Between the motor shaft and the blade of a robotic mower sits a hub that lets the owner change the blade by hand. Millimetres from the blade's lowest plane, z up, on the blade's axis.
- Shaft: 10 across with two flats 8 apart, from z 6.2 to 17.4, then 12 across. An M5 thread in its end.
- Blade: 1.9 thick, its middle raised by 1.2 out to radius 45. Bore 47.3; two 7.4 holes at radius 31; two curved slots, radius 32 to 43 and 48 degrees long, at right angles to the holes.
- The deck above leaves a room 107 across, up to z 22.
- 3,600 rpm both ways, 0.65 Nm peak, and hard braking.
- The blade must run true, not rattle, and come off without tools. Its height scatters by a few tenths.
- Grass sap and water; 20,000 a year, from a mould without slides.

Centring, driving and holding are three jobs, and I give each its own feature in one PA6-GF30 moulding.

A 46.8 mm spigot, 46.9 mm at the blade's height, centres the blade, and six crush ribs take up the 0.2 mm of play round it. They overlap the bore by 0.10 to 0.12 mm. With only 0.02 mm, less than a moulding of this size scatters, some blades would keep a little play. The ribs' lower ends are bevelled to 0.18 mm inside the bore, or the blade would catch on them on its way up. Two 7.25 mm pins drive it. At 0.65 Nm each carries only about 10 N. They stand on pedestals that end 0.3 mm above the blade, so they are sheared and not bent.

Two snap arms, 12 mm wide, hook under the outer edges of the slots and pull the blade up against the hub's rim. Their hooks are ramps of 18 degrees, which take up the scatter in height. With the arms unbent, the ramps stand 0.17 mm above the underside of a blade of nominal height at the slot's edge, and reach 1.4 mm out beneath it. Ramps 0.15 mm lower would barely touch that blade, and one that sits 0.1 mm high would be loose and rattle. So the arms stay bent inward by about 0.5 mm, and take up some 0.15 mm either way, 0.3 mm in all, with 0.4 mm of hook still under the lowest blade. That 0.15 mm belongs on the blade's drawing as a limit: at 0.28 mm low nothing of the hooks is left under the steel, and the blade can fly off. To pass the slot's edge the arms, 17 mm long, must bend by 1.4 mm. At 2 mm thick that would strain their roots by about 1.5%. They are 1.5 mm thick, which keeps the strain at about 1.1%, and PA6-GF30 bears that at each change of blade. The slots leave room to squeeze the arms inward.

On the shaft, a 9.92 mm flatted socket is drawn tight by one M5 screw in the middle. Windows above the hooks let the mould reach down and form them, so no slide is needed. The top is at z 20, 2 mm below the deck.

The part in CadQuery (millimetres):

```python
"""Blade hub, on the blade's axis. The blade's lowest plane, z 0 in the brief, lies at z 60 here."""

import math
import cadquery as cq

BLADE_Z = 60
THIN = 2.5
BLADE_THICK = 1.9
BLADE_BOSS_HIGH = 1.2
SPIGOT_R, DRIVE_PIN_R, CATCH_R, CATCH_TURN = 23.4, 31, 43, 10
BLADE_BORE, DRIVE_HOLE = 47.3, 7.4
HUB_PLATE_Z = 77.5
SPINDLE_END_Z = 66.2
SPINDLE_STEP_Z = 77.4


def peg(d, z0, z1, at=(0, 0), draft=1.0):
    """A boss or a core pin: d across at z0, narrowing toward z1 by its draft."""
    high, base, way = abs(z1 - z0), cq.Vector(*at, z0), cq.Vector(0, 0, z1 - z0)
    if draft:
        solid = cq.Solid.makeCone(d / 2, d / 2 - high * math.tan(math.radians(draft)), high, base, way)
    else:
        solid = cq.Solid.makeCylinder(d / 2, high, base, way)
    return cq.Workplane(obj=solid)


def bore(d, z0, z1, at=(0, 0)):
    return peg(d, z0, z1, at, 0)


def turned(body, degrees):
    return body.rotate((0, 0, 0), (0, 0, 1), degrees)


def wrap(plane, circles, grown=0.0):
    """The outline of a belt round two circles (x, r) on the x axis."""
    (x1, r1), (x2, r2) = [(x, r + grown) for x, r in circles]
    c = (r1 - r2) / (x2 - x1)
    s = math.sqrt(1 - c * c)
    return (
        plane.moveTo(x1 + r1 * c, r1 * s)
        .threePointArc((x1 - r1, 0), (x1 + r1 * c, -r1 * s))
        .lineTo(x2 + r2 * c, -r2 * s)
        .threePointArc((x2 + r2, 0), (x2 + r2 * c, r2 * s))
        .close()
    )


def drafted(circles, z0, z1, draft=1.0):
    """The belt's outline at z0, drawn to z1 and narrowing by its draft."""
    thin = abs(z1 - z0) * math.tan(math.radians(draft))
    foot = wrap(cq.Workplane("XY", origin=(0, 0, z0)), circles)
    return wrap(foot.workplane(offset=z1 - z0), circles, -thin).loft(ruled=True)


def rib(r0, r1, z0, z1, root=2.2, draft=0.6):
    """A rib along x from r0 to r1 that stands on z0."""
    thin = abs(z1 - z0) * math.tan(math.radians(draft))
    return (
        cq.Workplane("XY", origin=((r0 + r1) / 2, 0, z0))
        .rect(r1 - r0, root)
        .workplane(offset=z1 - z0)
        .rect(r1 - r0 - 2 * thin, root - 2 * thin)
        .loft(ruled=True)
    )


def polar(r, degrees):
    return r * math.cos(math.radians(degrees)), r * math.sin(math.radians(degrees))


def flatted(d, flat, z0, z1, draft=0.0):
    """A round with flats at the distance flat from its axis."""
    end = flat - (z1 - z0) * math.tan(math.radians(draft))
    flats = cq.Workplane("XZ").polyline([(-flat, z0), (flat, z0), (end, z1), (-end, z1)]).close().extrude(d, both=True)
    return peg(d, z0, z1, draft=draft).intersect(flats)


def around(count, start=0.0):
    return [start + k * 360 / count for k in range(count)]


def sector(points, middle, degrees):
    """A half section, as r, z, revolved through a few degrees about middle."""
    body = cq.Workplane("XZ").polyline(points).close().revolve(degrees, (0, 0), (0, 1))
    return turned(body, middle - degrees / 2)


def catches(section, wide, turns):
    """Snap arms that hang from the first point of their section and narrow toward the barb."""
    (r, root), tip = section[0], min(z for _, z in section)
    down = cq.Plane((r, 0, root), (1, 0, 0), (0, 0, -1))
    arm = sector(section, 0, 30).intersect(cq.Workplane(down).rect(20, wide).extrude(root - tip, taper=0.7))
    return [turned(arm, turn) for turn in turns]


BARB_Z = BLADE_Z + BLADE_BOSS_HIGH - 0.28  # the outer edge of a barb's ramp


def hub_catches():
    """The barbs bear on the blade by a ramp of 18 degrees, which takes up 0.15 of scatter either way and wedges tighter as the hub spins. A blade that sits 0.28 low is not caught."""
    r = CATCH_R
    section = [(r - 2.15, HUB_PLATE_Z), (r - 0.65, HUB_PLATE_Z), (r - 0.45, BARB_Z + 0.6), (r + 1.4, BARB_Z), (r + 1.4, BARB_Z - 0.6), (r - 0.8, BARB_Z - 4), (r - 1.9, BARB_Z - 4)]
    return catches(section, 12, around(2, CATCH_TURN))


def hub_windows(z0, z1):
    return [sector([(CATCH_R - 0.65, z0), (CATCH_R + 2.6, z0), (CATCH_R + 2.6, z1), (CATCH_R - 0.65, z1)], a, 18) for a in around(2, CATCH_TURN)]


top, face, tip = HUB_PLATE_Z + THIN, BLADE_Z + BLADE_THICK, BLADE_Z - 3
pins, floor, boss = around(2, CATCH_TURN + 90), tip + 2.2, face + BLADE_BOSS_HIGH

hub = (
    cq.Workplane("XZ")
    .polyline([
        (0, top), (8.2, top), (8.5, floor), (SPIGOT_R - 2.3, floor), (SPIGOT_R - 2, top), (49.8, top), (49.5, face), (47.3, face), (47, HUB_PLATE_Z), (SPIGOT_R + 0.3, HUB_PLATE_Z),
        (SPIGOT_R, tip + 1), (SPIGOT_R - 0.7, tip), (5.6, tip), (5.5, SPINDLE_END_Z - 2.7), (0, SPINDLE_END_Z - 2.7),
    ])
    .close()
    .revolve(360, (0, 0), (0, 1))
)

for a in around(4, CATCH_TURN + 45):
    hub = hub.union(turned(rib(7.5, SPIGOT_R - 1, floor - 1, top - 1, 2.2), a))
    hub = hub.union(turned(rib(SPIGOT_R - 1, 48, HUB_PLATE_Z + 1, SPINDLE_END_Z - 2, 2), a))

# Six crush ribs centre the blade: they overlap its bore by 0.1, and the cone bevels their lower ends to lead it on
for a in around(6, CATCH_TURN):
    crush = peg(2.4, HUB_PLATE_Z, tip + 1.2, polar(BLADE_BORE / 2 - 0.94, a), 0.55)
    hub = hub.union(crush.intersect(peg(51, HUB_PLATE_Z, tip + 1.2, draft=6)))

# The drive pins stand on pedestals that reach down to the blade, and so are loaded in shear only
pedestal = drafted([(SPIGOT_R + 3, 4.6), (DRIVE_PIN_R, 6.2)], HUB_PLATE_Z, boss + 0.3)
for a in pins:
    hub = hub.union(turned(pedestal, a))
    hub = hub.union(peg(DRIVE_HOLE - 0.15, boss + 0.3, tip + 1.5, polar(DRIVE_PIN_R, a)))
for arm in hub_catches():
    hub = hub.union(arm)

pocket = drafted([(SPIGOT_R + 3.5, 2.4), (DRIVE_PIN_R, 3.6)], top, boss + 2.8)
for a in pins:
    hub = hub.cut(turned(pocket, a))
    hub = hub.cut(peg(2.6, boss + 2.8, tip + 3.5, polar(DRIVE_PIN_R, a)))
for window in hub_windows(HUB_PLATE_Z, top):
    hub = hub.cut(window)

# The screw draws the socket tight onto the spindle's end, 0.3 short of its step, and the upper bore grips the 12 round; two flats drive it, and give way first if the blade strikes
land, step = SPINDLE_END_Z + 5, SPINDLE_STEP_Z - 0.3
hub = (
    hub.cut(flatted(9.92, 3.96, SPINDLE_END_Z, land))
    .cut(flatted(9.92, 3.96, land, step, -0.55))
    .cut(bore(11.92, step, top))
    .cut(bore(5.3, tip, SPINDLE_END_Z))
)

result = hub
```
